Under each arm of a toy quadcopter a small LED should be seen from below and from the side. Please design the clear cover for it.

Take the LED board's lower face as zero. The board is round, 6.9 mm across, and the LED hangs from that face. The cover goes up from below into a collar of 7.26 mm bore, which reaches 1.4 mm below zero, and its rim comes up to the board. The ground is 18.8 mm below zero when the craft stands; keep at least 5 mm clear of it for landings. There is no load but the odd knock. We use 800,000 a year.

To be seen from the side, the light has to come out below the collar, so the cover is a deep cup and not a flat window. It is 8.8 mm deep, which leaves up to 7.4 mm showing and 10 mm to the ground.

Clear polystyrene is cheap and moulds with a bright surface from a polished cavity. It is brittle, but the cover carries nothing.

The rim is 7.1 mm across, with 0.08 mm all round in the collar for glue. An even wall of 0.9 mm avoids sink marks, which would show in a clear part, and leaves room inside for the LED. The sides taper by 0.6 degrees to leave the mould, and the bottom edge has a 2.4 mm radius, so that it slides off what it touches and spreads the light.

The model, in CadQuery:

```python
"""Lens. A clear cup under the light board; its rim is z = 0."""

import math
import cadquery as cq

RIB_DRAFT = 0.6
LENS_D = 7.1
LENS_Z = 10
LENS_WALL = 0.9
LIGHT_Z = 18.8


def slope(degrees):
    return math.tan(math.radians(degrees))


depth = LIGHT_Z - LENS_Z
cone = cq.Solid.makeCone(
    LENS_D / 2,
    LENS_D / 2 - depth * slope(RIB_DRAFT),
    depth,
    pnt=cq.Vector(0, 0, 0),
    dir=cq.Vector(0, 0, -1),
)
lens = (
    cq.Workplane(obj=cone)
    .edges("<Z")
    .fillet(2.4)
    .faces(">Z")
    .shell(-LENS_WALL)
)

result = lens
```
